Each end of a 25 mm air piston needs an end piece that holds its seal and works the air cushion.

It locates in a 7 mm seat, 4.5 mm deep, in the piston body's end face. An M4 rod on the axis stands 10 mm out of that face and pulls the two ends together; no air may leak along it. The piece carries a guide ring (21.1 mm bore, 8 mm long) next to the body, then a cup seal for an 18 mm seat, 4 mm high, then a rubber disc 2 mm thick with an 8 mm hole, which touches the cylinder cap at the end of travel.

From that contact face, the cap has a lip seal of 8.4 mm bore 1 mm in, up to 1 mm off centre, and a 10 mm hole 22.8 mm deep. Cushioning must begin 18 mm before the end. Air pushes on the piece with up to 730 N. 6,000 a year.

Every surface here is round and several must share one axis, so the piece is turned from 6061-T6 bar, with spigot, seal groove and ring seat in one chucking. It is then anodised.

The spigot is 9 mm in diameter and seals in the 8.4 mm lip. Its full diameter runs 19 mm past the rubber disc: 18 mm of cushion plus the 1 mm to the lip. A 2 mm cone then narrows it to 6.3 mm, which finds the lip up to 1.05 mm off centre. The tip stops 1.8 mm short of the hole's floor.

The M4 thread is blind, so the piece is also the rod's nut and nothing can leak through. A 4 mm hexagon socket in the tip tightens it. A 6.95 mm pilot centres it in the body.

The guide ring sits on a 21 mm hub, 8.5 mm long, and stays free. The seal's groove is 4.5 mm wide. An 8.2 mm seat stretches the rubber disc slightly, which holds it on.

CAD program (CadQuery, mm):

```python
"""Cushion spigot."""

from math import cos, radians, tan
import cadquery as cq

ROD_D = 4
PILOT_D = 6.95
PILOT_L = 4
HUB_D = 21
HUB_L = 8.5
BACK_FLANGE_D, FRONT_FLANGE_D, FLANGE_FACE = 24.2, 23.6, 17.5
PISTON_GROOVE_D, PISTON_GROOVE_Z, PISTON_GROOVE_W = 18, 10.5, 4.5
SPIGOT_D, SPIGOT_TIP, SPIGOT_TIP_D, SPIGOT_TAPER = 9, 40.5, 6.3, 2  # its cone centres the floating seal, and its full diameter cushions 18 mm; the tip stays 1.8 off the bore's floor
SPIGOT_THREAD_L, SPIGOT_DRILL_L, SPIGOT_HEX, SPIGOT_HEX_L, SPIGOT_HEX_DRILL_L = 16, 19, 4, 4, 6
BUMPER_T = 2
BUMPER_SEAT_D = 8.2
DRILL_POINT = 140


def turned(profile):
    """A body of revolution about z through (radius, z)."""
    return cq.Workplane("XZ").polyline(profile).close().revolve(360, (0, 0), (0, 1))


def drill(d, depth):
    """A drilled hole down from the origin, with its point."""
    point = d / 2 / tan(radians(DRILL_POINT / 2))
    return turned([(0, 0), (d / 2, 0), (d / 2, -depth), (0, -depth - point)])


pilot, hub, back, groove, front, seat, spigot = (d / 2 for d in (PILOT_D, HUB_D, BACK_FLANGE_D, PISTON_GROOVE_D, FRONT_FLANGE_D, BUMPER_SEAT_D, SPIGOT_D))
groove_end = PISTON_GROOVE_Z + PISTON_GROOVE_W

body = turned([(0, -PILOT_L), (pilot - 0.4, -PILOT_L), (pilot, 0.4 - PILOT_L), (pilot, 0), (hub - 0.4, 0), (hub, 0.4), (hub, HUB_L), (back, HUB_L),
               (back, PISTON_GROOVE_Z), (groove, PISTON_GROOVE_Z), (groove, groove_end), (front, groove_end),
               (front, FLANGE_FACE - 1.2), (front - 0.7, FLANGE_FACE), (seat, FLANGE_FACE), (seat, FLANGE_FACE + BUMPER_T),
               (spigot, FLANGE_FACE + BUMPER_T), (spigot, SPIGOT_TIP - SPIGOT_TAPER), (SPIGOT_TIP_D / 2, SPIGOT_TIP), (0, SPIGOT_TIP)])

# blind, so that no air passes along the tie rod
rod_drill = drill(ROD_D - 0.7, SPIGOT_DRILL_L).rotate((0, 0, 0), (1, 0, 0), 180).translate((0, 0, -PILOT_L))
rod_thread = cq.Workplane("XY", origin=(0, 0, -PILOT_L)).circle(ROD_D / 2).extrude(SPIGOT_THREAD_L)

hex_drill = drill(SPIGOT_HEX, SPIGOT_HEX_DRILL_L).translate((0, 0, SPIGOT_TIP))
hex_socket = (
    cq.Workplane("XY", origin=(0, 0, SPIGOT_TIP))
    .polygon(6, SPIGOT_HEX / cos(radians(30)))
    .extrude(-SPIGOT_HEX_L)
)

result = body.cut(rod_drill).cut(rod_thread).cut(hex_drill).cut(hex_socket)
```
